At the foot of a drone's spray rod, this piece splits one vertical tube, 20 mm across, into two arms that each carry a nozzle of less than 0.1 kg, 100 mm from the tube's axis. Taking the tube's lower end as the datum, each arm is 14 mm wide and 18 mm deep, starts 13 mm from the axis and slopes down at 22°, its back on a line that meets the axis 13 mm up, and has a cross hole for an M3 screw 26 mm out and 13 mm down; a hose tee is screwed on with one 2.9 mm screw, on a face 20 mm behind the axis and 5 mm up. Spray and knocks from the crop are normal, a bent arm must be replaceable, and the year's need is 8,000.

Arms get knocked, so they are screwed in and the tube alone is bonded. The tube's socket is 39 mm deep, which gives π x 20 x 39 = 2,450 mm² of bond. Its bore is 20.1 mm at the floor and widens slightly upward, for the mould and for the adhesive. A 3 mm web shuts the tube's end.

On each side a wing reaches 35 mm out as an upside-down channel, at its roof 14.2 mm wide inside with 2.4 mm sides. It covers 22 mm of the arm. The channel's roof and sides keep the arm from turning on its one M3 screw, which pinches the cheeks together through an 11 mm boss.

A small boss behind the socket carries the hose tee on its pilot hole.

The part is moulded in glass-filled nylon, parted through the middle of the fork. One slide forms the socket, and another the channels and the hollow underneath. Upright, the channels' sides and inner ends would drag on that slide over their 18 mm, so each of these faces leans by 0.5°. This leaves the channel 14.2 mm wide at its roof and opens it to 14.5 mm at its lower edge, where the sides are 2.2 mm thick. At the screw, 15.5 mm below the roof, the arm has 0.24 mm of room on each side, which the pinch takes up.

The model, in CadQuery:

```python
"""Fork hub. z runs up the tube's axis, with the tube's lower end at z = -229; the arms lie along x, and +y is behind."""

import math
import cadquery as cq

DRAFT = 1
CLEAR = {3: 3.4, 4: 4.5, 5: 5.3, 6: 6.2}
PILOT_D = 2.3
BOSS_D = 7
SKIN = 2.5
ROD_D = 20
ROD_LENGTH = 168
ROD_TOP = -61
ROD_SOCKET_D = 25
FORK_TOP, FORK_END, FORK_SLOPE, FORK_SECTION, FORK_SCREW, TEE_AT = -190, -240, 22, (14, 18), (26, -242), (20, -224)


def lean(height, angle=DRAFT):
    return abs(height) * math.tan(math.radians(angle))


def fork_side(x0, x1, above, below):
    """The outline of a fork arm from x0 to x1, between two heights over its back."""
    back = [(x, -216 - lean(x, FORK_SLOPE)) for x in (x0, x1)]
    return [(x, z + above) for x, z in back] + [(x, z + below) for x, z in reversed(back)]


FORK_HALF = FORK_SECTION[0] / 2
HUB_REACH = 35
FORK_LUG = 11
SLIDE_DRAFT = 0.5  # of the channels' sides and inner ends

lug = cq.Workplane("XZ").center(*FORK_SCREW).circle(FORK_LUG / 2).extrude(FORK_HALF + SKIN, taper=DRAFT)
arm = (
    cq.Workplane("XZ")
    .polyline(fork_side(6, HUB_REACH, SKIN, -FORK_SECTION[1]))
    .close()
    .extrude(FORK_HALF + SKIN, taper=DRAFT)
    .union(lug)
    .mirror("XZ", union=True)
)

# The channel opens downward, the way its slide draws; its inner end stays clear of the tube's upright wall
half, flare = FORK_HALF + 0.1, lean(30, SLIDE_DRAFT)
x0, x1 = ROD_SOCKET_D / 2 + 0.2, HUB_REACH + 1
section = (
    cq.Workplane(cq.Plane((x0, 0, -216 - lean(x0, FORK_SLOPE)), (0, 1, 0), (1, 0, -lean(1, SLIDE_DRAFT))))
    .polyline([(-half - flare, -30), (half + flare, -30), (half, 0), (-half, 0)])
    .close()
)
channel = cq.Solid.extrudeLinear(section.val(), [], cq.Vector(x1 - x0, 0, -lean(x1 - x0, FORK_SLOPE)))
screw = cq.Workplane("XZ").center(*FORK_SCREW).circle(CLEAR[3] / 2).extrude(12, both=True)
arm = arm.cut(cq.Workplane(obj=channel)).cut(screw)

tube = cq.Workplane("XY", origin=(0, 0, FORK_END)).circle(ROD_SOCKET_D / 2).extrude(FORK_TOP - FORK_END)
collar = (
    cq.Workplane("XZ")
    .polyline([
        (0, FORK_TOP),
        (ROD_SOCKET_D / 2, FORK_TOP),
        (ROD_SOCKET_D / 2 + 1.2, FORK_TOP - 0.8),
        (ROD_SOCKET_D / 2 + 1.2, FORK_TOP - 3),
        (0, FORK_TOP - 12),
    ])
    .close()
    .revolve(360, (0, 0), (0, 1))
)

tee = cq.Workplane("XZ", origin=(0, TEE_AT[0], TEE_AT[1]))
boss = tee.circle(BOSS_D / 2).extrude(TEE_AT[0] - 10, taper=-DRAFT)
pilot = tee.circle(PILOT_D / 2).extrude(TEE_AT[0] - 12)

# The drafted bore in which the rod is bonded
floor = ROD_TOP - ROD_LENGTH
rod_socket = (
    cq.Workplane("XY", origin=(0, 0, floor))
    .circle((ROD_D + 0.1) / 2)
    .extrude(FORK_TOP - floor, taper=-0.55)
)
recess = (
    cq.Workplane("XY", origin=(0, 0, FORK_END))
    .circle((ROD_D - 1) / 2)
    .extrude(floor - 3 - FORK_END, taper=DRAFT)
)

result = (
    tube.union(arm)
    .union(arm.mirror("YZ"))
    .union(collar)
    .union(boss)
    .cut(pilot)
    .cut(rod_socket)
    .cut(recess)
)
```
